- Job: lower part of a lift-out filter basket; it holds four upright filter panels.
- Datum: the top ring's underside, z = 0; x = 0 on the middle plane, y rearward.
- Top ring: screws at (±132, −22) and (±106.5, 151). A lip hangs 2.8 mm into the top of each window and holds the panel there against the outward push.
- Panels: 158 mm high, 8 mm thick, narrowing 1° a side downward. Top widths: front 220, rear 172, sides 128 mm. They go in from inside.
- Below: a water inlet, 150 × 26 mm, centred at y = 56; its rim at z = −161.5 carries the basket, together with four ribs of the same height at (±100, 0) and (±92, 116).
- Bay: front wall at y = −28.9, rear wall at y = 156.8. Rib faces at y = −3.3 and 132.8 on each side, and at x = ±88.7 behind, keep the basket in place. These places hold at z = −155.5; upward the faces draw back from the fins by 0.52°.
- Loads: 50 N when lifted; panels pushed outward by up to 5.5 kPa.
- Chlorinated water; 20,000 a year.

The cage should be mostly opening, so it is a floor with four corner posts. Polypropylene is light, tough and unharmed by chlorine, and a moulding gives the seats for the panels directly.

The walls are 2 mm thick and lean 3°, which helps the basket into its bay and the piece off its core. Each window is 2 mm smaller than its panel at the left and right and 5 mm at the foot; its top is open for the ring's lip. Together these lips take the outward push, up to 5.5 kPa × 220 × 158 mm = 190 N in front. A 3 mm kerb holds each panel's foot from behind, with 0.3 mm of play.

Six upright fins, 1.6 mm thick at the foot and about 4 mm where they run out near the top, run along the bay's ribs with 0.5 mm of play. They stand about 6 mm proud at the foot, where the leaning wall has drawn away.

Four lugs take the top ring's screws, 12.5 N each when lifted; a low rib stands on the post at each side of a lug. The floor has a 150 × 26 mm inlet.

CAD program (build123d, mm):

```python
"""Cage. The basket's floor and four corner posts, between which the filter panels stand.

Heights are the robot's: the top ring's underside, z = 0 in the brief, lies here at z = 231.5.
"""

import math
from build123d import *

DRAFT, LEAST_DRAFT = 0.6, 0.52
THIN = 2.5  # the cage's floor, and the ledge of the top ring
SCREWS = {2.9: (6.4, 2.3, 3.2), 3.5: (7.6, 2.8, 3.9), 4.2: (9, 3.4, 4.6)}  # tapping screw: boss, pilot hole, clearance hole
INTAKE_Y, INTAKE_W, INTAKE_L = 56, 26, 150
TRAY_Z = 258  # the face that meets the basket's seal
COLLAR_H = 24
CAGE = [(136, -26, 20), (109, 154, 22)]  # at its top
BASKET_SCREWS = [(132, -22), (106.5, 151)]
FIN_T = 1.6
GUIDES = [((132, -2), 0, -1), ((112, 131.5), 0, 1), ((87.4, 153.9), 90, -1)]  # place, the way the fin points, and the side of its rib
BASKET_Z, BASKET_LEAN = 70, 3
PANELS = {"Front": (220, 4), "Rear": (172, 4), "Side": (128, 3)}  # width and bays
PANEL_T = 8
FRONT = Plane.XZ
SIDES = (1, -1)


def tan(angle):
    return math.tan(math.radians(angle))


def both(half):
    """The whole of an outline that is symmetric about x = 0."""
    return [*half, *[(-p[0], *p[1:]) for p in reversed(half) if p[0]]]


def pairs(*places):
    return [(s * x, y) for x, y in places for s in SIDES]


def rect(x0, x1, y0, y1, r=0):
    return [(x0, y0, r), (x1, y0, r), (x1, y1, r), (x0, y1, r)]


def outline(corners, z=0, inset=0):
    """A closed wire through corners (x, y) or (x, y, radius), at height z and drawn in by inset."""
    points = [Vector(c[0], c[1], z) for c in corners]
    hand = math.copysign(1, sum(a.cross(b).Z for a, b in zip(points, points[1:] + points[:1])))
    turns = []
    for k, corner in enumerate(corners):
        come, go = (points[k] - points[k - 1]).normalized(), (points[(k + 1) % len(points)] - points[k]).normalized()
        bend = math.atan2(come.cross(go).Z, come.dot(go))
        left = Vector(0, 0, 1).cross(come + go).normalized()
        tip = points[k] + left * (hand * inset / math.cos(bend / 2))
        way = math.copysign(1, bend)
        r = max(corner[2] - way * hand * inset, 0.3) if len(corner) > 2 and corner[2] else 0
        reach = r * abs(math.tan(bend / 2))
        turns.append((tip - come * reach, tip + left * (way * r * (1 / math.cos(bend / 2) - 1)), tip + go * reach, r))
    edges = []
    for (start, middle, end, r), following in zip(turns, turns[1:] + turns[:1]):
        if r:
            edges.append(Edge.make_three_point_arc(start, middle, end))
        edges.append(Edge.make_line(end, following[0]))
    return Wire(edges)


def ruled(*sections):
    """A solid through outlines of lines and arcs, with planes and cones between them."""
    faces = [Face(sections[0]), Face(sections[-1])]
    for low, high in zip(sections, sections[1:]):
        for a, b in zip(low.edges(), high.edges()):
            if a.geom_type == GeomType.LINE:
                faces.append(Face(Wire.make_polygon([a @ 0, a @ 1, b @ 1, b @ 0])))
            elif (a.arc_center - b.arc_center).cross(a.normal()).length < 1e-6:
                faces.append(Face.revolve(Edge.make_line(a @ 0, b @ 0), math.degrees(a.length / a.radius), Axis(a.arc_center, (a % 0).cross(a % 0.1))))
            else:
                faces.append(Face.make_surface_from_curves(a, b))
    return Solid(Shell(faces))


def prism(corners, z0, z1, draft=DRAFT, inset=0, plane=Plane.XY):
    """The outline at z0, drawn to z1 with draft; a negative draft widens it."""
    if not draft:
        return plane * Solid.extrude(Face(outline(corners, z0, inset)), (0, 0, z1 - z0))
    return plane * ruled(outline(corners, z0, inset), outline(corners, z1, inset + abs(z1 - z0) * tan(draft)))


def pilots(places, screw, mouth, floor, plane=Plane.XY):
    """Pilot holes for a tapping screw, each with a lead-in."""
    d, way, deep = SCREWS[screw][1], math.copysign(1, floor - mouth), abs(floor - mouth)
    r = d / 2 + 0.05
    hole = turned([(0, 0), (r + 0.45, 0), (r, way * 0.5), (r - deep * tan(LEAST_DRAFT), way * deep), (0, way * deep)])
    return [plane * (Pos(*at, mouth) * hole) for at in places]


def turned(profile):
    """A profile in radius and z, revolved."""
    return Solid.revolve(FRONT * Face(outline(profile)), 360, Axis.Z)


def flanks(solid):
    """A feature of the left side, and its mirror image."""
    return [solid, solid.mirror(Plane.YZ)]


LEDGE_Z = TRAY_Z - COLLAR_H  # top of the basket's ledge
CAGE_TOP, CAGE_FLOOR, CAGE_WALL = LEDGE_Z - THIN, BASKET_Z + THIN, 2
FIN_Z = BASKET_Z + 6
PANEL_H = (CAGE_TOP - CAGE_FLOOR) / math.cos(math.radians(BASKET_LEAN)) + 0.05
PANEL_SET = CAGE_WALL + 0.2  # how far a panel lies behind the cage's face
INNER = PANEL_SET + PANEL_T + 3  # and the inner basket
WALLS = {"Front": "Front", "Left": "Side", "Rear": "Rear", "Right": "Side"}


def basket_form(inset, low, high):
    """The basket's leaning walls from low to high, inset from the cage's face."""
    return prism(both(CAGE), high, low, BASKET_LEAN, inset + (CAGE_TOP - high) * tan(BASKET_LEAN))


def wall_plane(wall):
    """The outside of a wall of the cage, at the middle of its top: x along it, y up it, z out."""
    ring, k = both(CAGE), list(WALLS).index(wall)
    a, b = Vector(*ring[k - 1][:2], CAGE_TOP), Vector(*ring[k][:2], CAGE_TOP)
    along = (b - a).normalized()
    return Plane((a + b) / 2, along, along.cross(Vector(0, 0, 1)) - Vector(0, 0, tan(BASKET_LEAN)))


def panel_outline(kind, top=0, bottom=-PANEL_H, grow=0):
    half = PANELS[kind][0] / 2 + grow
    return both([(half + bottom * tan(1), bottom), (half + top * tan(1), top)])


def inlet(grow, z0, z1, draft=DRAFT):
    return prism(rect(-INTAKE_L / 2, INTAKE_L / 2, INTAKE_Y - INTAKE_W / 2, INTAKE_Y + INTAKE_W / 2, 4), z0, z1, draft, -grow)


def at_guides(shape):
    """A shape, drawn with x outward and its rib's side toward +y, at each of the six guides."""
    return [copy for at, angle, side in GUIDES for copy in flanks(Pos(*at) * Rot(0, 0, angle) * (shape if side > 0 else shape.mirror(Plane.XZ)))]


with BuildPart() as cage:
    add(basket_form(0, BASKET_Z, CAGE_TOP))
    for x, y in BASKET_SCREWS:
        lug = Pos(x, y) * Rot(0, 0, math.copysign(45, y)) * prism([(-8, -3.2), (3.2, -3.2, 3.1), (3.2, 3.2, 3.1), (-8, 3.2)], CAGE_TOP, CAGE_TOP - 9)
        add(flanks(lug))
        ribs = [Pos(x, y) * Rot(0, 0, math.copysign(45, y)) * prism(rect(-16, 0, s * 7 - 0.6, s * 7 + 0.6), CAGE_TOP - 50, CAGE_TOP, -LEAST_DRAFT) for s in SIDES]
        add([copy for rib in ribs for copy in flanks(rib & prism(both(CAGE), CAGE_TOP, CAGE_TOP - 50, BASKET_LEAN + 2.2, -1.6))])
    add(at_guides(prism(rect(-14, -1.6, -FIN_T / 2, FIN_T / 2), FIN_Z, CAGE_TOP, -LEAST_DRAFT)))
    add(basket_form(CAGE_WALL, CAGE_FLOOR, CAGE_TOP + 1), mode=Mode.SUBTRACT)
    add(prism(both(CAGE), CAGE_FLOOR, CAGE_FLOOR + 3, 0, INNER - 2.7 + (CAGE_TOP - CAGE_FLOOR) * tan(BASKET_LEAN)))  # kerb behind the panels
    add(prism(both(CAGE), CAGE_FLOOR, CAGE_FLOOR + 3, 0, INNER - 0.7 + (CAGE_TOP - CAGE_FLOOR) * tan(BASKET_LEAN)), mode=Mode.SUBTRACT)
    for wall, kind in WALLS.items():
        add(prism(panel_outline(kind, 5, 5 - PANEL_H, -2), -CAGE_WALL - 0.1, 1, 0, plane=wall_plane(wall)), mode=Mode.SUBTRACT)
        half = PANELS[kind][0] / 2 + 0.3 - PANEL_H * tan(1)
        stops = [prism(rect(s * half, s * (half + 1.8), -PANEL_H - 1, 3 - PANEL_H), -1, -PANEL_SET - PANEL_T - 1, 0, plane=wall_plane(wall)) for s in SIDES]
        add(stops)
    add(pilots(pairs(*BASKET_SCREWS), 2.9, CAGE_TOP, CAGE_TOP - 9), mode=Mode.SUBTRACT)
    add(inlet(0, BASKET_Z - 1, CAGE_FLOOR + 1, 0), mode=Mode.SUBTRACT)

result = cage.part
```
